On an upright 10 mm shaft in a robot's forearm, two toothed pulleys are stacked and clamped end to end by a screw. The upper has 75 teeth of 3 mm pitch, and its 9 mm belt would slide off downward. The lower is a 20 tooth pinion with no flange on top, so its belt could climb off upward. One piece between them should stop both.

The shaft has a 3 mm key that stands 1.2 mm proud and runs past this joint. The upper belt's lower edge is 1.5 mm above the pinion's top face, and its back runs 36.7 mm from the axis. The nearest fixed posts are 47 mm from the axis. The stack passes 3.3 N m at the peak, reversing.

We make 3,000 robots a year, with one such piece in each. Dry indoor air.

A flat disc between the pulleys serves both belts, since they lie on either side of it. There is 1.5 mm between pinion and upper belt, so I use 1.21 mm sheet, which leaves 0.3 mm under the belt's edge.

The upper belt's back runs at 36.7 mm, so the disc is 76 mm across and stands 1.3 mm beyond it. That covers the pinion's belt where it wraps the pinion, and stays 9 mm clear of the posts.

The clamped stack passes the torque by friction through the disc's faces, so steel suits better than plastic, which would creep and lose the clamping force. The disc needs no tight fit: its bore is 10.3 mm, and its keyway 3.6 mm wide, so it drops over shaft and key. DC01, laser cut in one pass and zinc plated, is enough.

The model, in build123d:

```python
"""Intermediate belt flange."""

import math
from collections import namedtuple
from build123d import *

CENTRE = [(0, 0)]
THIN_SHEET = 1.21
KEY_W = 3
KEYWAY_DEPTH = 1.4
BELT_PITCH = 3
BELT_LAND = 0.38
Belt = namedtuple("Belt", "teeth width small large z angle")
FIRST_BELT = Belt(130, 9, 20, 75, 284, 12)


def pitch_radius(teeth):
    return teeth * BELT_PITCH / (2 * math.pi)


IDLER_BORE = 10
PANEL_PLAY = 0.3


def rounds(d, z0, z1, at=CENTRE, mode=Mode.ADD):
    with Locations(*[(x, y, (z0 + z1) / 2) for x, y in at]):
        Cylinder(d / 2, abs(z1 - z0), mode=mode)


def holes(d, z0, z1, at=CENTRE):
    rounds(d, z0, z1, at, Mode.SUBTRACT)


def block(length, width, z0, z1, at=CENTRE, mode=Mode.ADD):
    with Locations(*[(x, y, (z0 + z1) / 2) for x, y in at]):
        Box(length, width, abs(z1 - z0), mode=mode)


def keyed_bore(d, z0, z1, play=0):
    reach = d / 2 + KEYWAY_DEPTH + play
    holes(d + play, z0, z1)
    block(reach, KEY_W + 2 * play, z0, z1, [(reach / 2, 0)], Mode.SUBTRACT)


def tip_radius(teeth):
    return pitch_radius(teeth) - BELT_LAND


def belt_flange(teeth, thickness):
    """The shafts stand upright, so each large pulley carries its belt on a flange."""
    rounds(2 * round(tip_radius(teeth) + 2.5), 0, thickness)


with BuildPart() as flange:
    belt_flange(FIRST_BELT.large, THIN_SHEET)
    keyed_bore(IDLER_BORE, 0, THIN_SHEET, PANEL_PLAY)

result = flange.part
```
